Two end plates close a box tube that carries a wheel of a gantry, and a pair of ties inside draws them together. The plates' inner faces stand 212 mm apart when both sit on the tube. Each plate is 9 mm thick there and has a 5.5 mm hole on the tie's axis for an M5 × 20 screw. The wheel's side passes 11 mm from that axis, and the tube's wall lies 13 mm away on the other side. Each screw is tightened to about 3 kN. 80 ties are needed a year.

If the tie were as long as the gap, the screws would clamp the tie and leave the tube loose. It is therefore sawn to 211, 1 short, so that the screws pull both plates on to the tube.

Round aluminium bar of 12 mm needs no other machining than a thread in each end. It leaves 5 mm to the wheel and 7 to the wall. Around the M5 thread there remain 3.5 mm of metal and 93 mm² of section, so 3 kN makes 32 MPa.

The threads are 12.5 deep. The screws reach at most 11 past the plates, so they can't bottom before they clamp.

The model, in build123d:

```python
"""Short tie bar."""

from functools import cache
from build123d import *

L, R = -1, 1  # the datum side and the floating side
DOWN = (0, 0, -1)
UP = (0, 0, 1)
PITCH = {3: 0.5, 4: 0.7, 5: 0.8, 6: 1, 8: 1.25, 16: 2}
TAP_DRILL = {3: 2.5, 4: 3.3, 5: 4.2, 6: 5, 8: 6.8, 16: 14}
TRUCK_L = {L: 520, R: 230}
END_PLATE_T = 6
END_SPIGOT = 3
TIE_D = 12
TIE_DRAW = 1  # the tie bars end short of the front plate, so that their screws clamp the tube
HANGING = (Align.CENTER, Align.CENTER, Align.MAX)


def facing(way, *points):
    """Places at the points, with their z axis out of the face."""
    return [Location(Plane(point, z_dir=way)) for point in points]


def bore(places, d, depth):
    with Locations(*places):
        Cylinder(d / 2, depth, align=HANGING, mode=Mode.SUBTRACT)


def blind_thread(places, d, depth):
    bore(places, d, depth)
    bore(places, TAP_DRILL[d], depth + 3 * PITCH[d])


def tapped_bar(d, length, thread):
    with BuildPart() as p:
        Cylinder(d / 2, length)
        blind_thread(facing(UP, (0, 0, length / 2)) + facing(DOWN, (0, 0, -length / 2)), thread, 2.5 * thread)
    return p.part


TIE_L = {s: TRUCK_L[s] - 2 * (END_PLATE_T + END_SPIGOT) - TIE_DRAW for s in (L, R)}


@cache
def make_short_tie_bar():
    return tapped_bar(TIE_D, TIE_L[R], 5)


result = make_short_tie_bar()
```
